Solvent enters each of the two pump heads of a liquid chromatograph through a check valve. This body holds the valve cartridge in the head and connects the supply line; 3,000 a year.

Seen from the head's lower face, the head has an M10 x 1 thread 7 mm deep, whose 9 mm core hole runs on to 9 mm, then a 6.1 mm recess whose floor lies 10 mm deep. The cartridge is 6 mm across and 8 mm long, with a seal at each end that is 0.45 mm thick once pressed. The body must press this stack tight by its thread alone.

The line is 1/8 inch tube with a flangeless 1/4-28 fitting, which needs a flat floor 8 mm down. A leak pan lies 46.5 mm below the head; body, fitting (14 mm long outside) and the bend of the tube share that room.

While the pump delivers, 400 bar pushes the cartridge against the body. The line side is fed by gravity. Liquids: water, methanol, acetonitrile. Service is by spanner.

The body is both a screw that clamps the cartridge and a tube connector. It is turned from 316 stainless steel, which stands the solvents and the pressure, and then gets a 14 mm hexagon for a spanner.

The nose enters the head by 6 mm. A 6.1 mm pocket, 4.9 mm deep, takes the outer end of cartridge and seals. The head's recess holds the inner 1 mm; the 3 mm between stand free in the core hole. The hexagon stays 2 mm clear of the head, so all tightening goes into the seals.

If pressure reaches the full 6.1 mm, it pushes with 29.2 mm² x 40 N/mm² = 1,170 N. The weakest section is the thread's core around the pocket, 31 mm²: 38 N/mm² from pressure, which leaves room for the tightening load. A groove of 8.4 mm diameter behind the thread gives the threading tool its run-out; it starts beyond the pocket's floor, so it does not thin that wall.

The other end has the 1/4-28 thread with its flat floor 8 mm down. A 1.5 mm bore joins both. At 24 mm in length, 18 mm hang below the head.

The part in build123d (millimetres):

```python
"""Inlet valve body. z = 0 is the end of its nose, 6 mm inside the head; z points out of the head, so down once fitted."""

from math import cos, radians, sin, sqrt
from build123d import *

PITCH = {2: 0.4, 2.5: 0.45, 2.85: 0.635, 3: 0.5, 4: 0.7, 4.83: 0.794, 5: 0.8, 6: 1, 6.35: 0.907, 8: 1, 10: 1}
PORT_D, PORT_THREAD, PORT_CORE, PORT_DRILLED = 4.83, 5, 4.05, 6.3
CONE_D = 3.4
CONE_END = 8.7
PILOT_D = 1.65
PORT_DEEP = 11
PASSAGE = 0.8
UP = (0, 0, 1)
VALVE_DEEP = 10
VALVE_NOSE = 6
VALVE_L = 24
CARTRIDGE_L = 8
VALVE_SEAL_SET = 0.45
VALVE_POCKET = CARTRIDGE_L + 2 * VALVE_SEAL_SET - VALVE_DEEP + VALVE_NOSE
ADD, CUT = Mode.ADD, Mode.SUBTRACT


def at_z(z):
    return Plane.XY.offset(z)


def polar(r, angle):
    return r * cos(radians(angle)), r * sin(radians(angle))


def circle_of(r, count, start=0):
    return [polar(r, start + 360 * k / count) for k in range(count)]


def aim(point, z_dir=UP, x_dir=None):
    return Location(Plane(origin=point, x_dir=x_dir, z_dir=z_dir))


def drawn(sketch, plane, depth, taper=0, mode=ADD, cove=0):
    """Extrudes a sketch; its walls lean inward by taper, and cove rounds all corners beyond the sketch."""
    way = plane.z_dir * sum(plane.z_dir) * (1 if depth > 0 else -1)
    solids = extrude(sketch.sketch, abs(depth), dir=way, clean=False, mode=Mode.PRIVATE).solids()
    if taper:
        solids = [solid.draft(solid.faces().sort_by(Axis(plane.origin, way))[1:-1], Plane(origin=plane.origin, z_dir=way), taper) for solid in solids]
    if cove:
        solids = [solid.fillet(cove, solid.edges() - solid.edges().group_by(Axis(plane.origin, way))[0]) for solid in solids]
    return add(solids, mode=mode)


def boss(plane, d, depth, at=((0, 0),), taper=0, mode=ADD):
    with BuildSketch(plane) as sketch:
        with Locations(*at):
            Circle(d / 2)
    drawn(sketch, plane, depth, taper, mode)


def holes(*sizes, **more):
    boss(*sizes, mode=CUT, **more)


def core(d):
    return round((d - PITCH[d]) * 20) / 20


def tapped(plane, d, depth, at=((0, 0),)):
    """Blind threads, drilled two pitches deeper."""
    holes(plane, d, depth, at)
    holes(plane, core(d), depth + (2 if depth > 0 else -2) * PITCH[d], at)


def prism(plane, points, depth, r=0, mode=ADD):
    with BuildSketch(plane) as sketch:
        Polygon(*points, align=None)
        if r:
            fillet(sketch.vertices(), r)
    drawn(sketch, plane, depth, mode=mode)


def turned(*profile, place=Location(), mode=ADD):
    """Revolves (diameter, z) points about z."""
    with BuildSketch(Plane.XZ) as sketch:
        Polygon(*[(d / 2, z) for d, z in profile], align=None)
    add(place * revolve(sketch.sketch, Axis.Z, mode=Mode.PRIVATE), mode=mode)


def hexagon(z, flats, depth, mode=ADD):
    prism(at_z(z), circle_of(flats / sqrt(3), 6), depth, mode=mode)


def port(point, outward, reach):
    """10-32 port, and its passage down to reach."""
    turned((0, 1), (PORT_D, 1), (PORT_D, -PORT_THREAD), (PORT_CORE, -PORT_THREAD), (PORT_CORE, -PORT_DRILLED), (CONE_D, -PORT_DRILLED),
           (PILOT_D, -CONE_END), (PILOT_D, -PORT_DEEP), (PASSAGE, -PORT_DEEP), (PASSAGE, -reach), (0, -reach), place=aim(point, outward), mode=CUT)


inlet = True

with BuildPart() as body:
    turned((0, 0), (8.6, 0), (10, 0.7), (10, 5.8), (8.4, 5.8), (8.4, 8), (13, 8), (13, VALVE_L - 0.5), (12, VALVE_L), (0, VALVE_L))
    hexagon(8, 14, 7)
    holes(at_z(0), 6.1, VALVE_POCKET)
    if inlet:  # 1/4-28 with a flat floor, for 1/8 inch tube
        tapped(at_z(VALVE_L), 6.35, -6.2)
        holes(at_z(0), 1.5, VALVE_L)
    else:
        port((0, 0, VALVE_L), UP, 20)

result = body.part
```
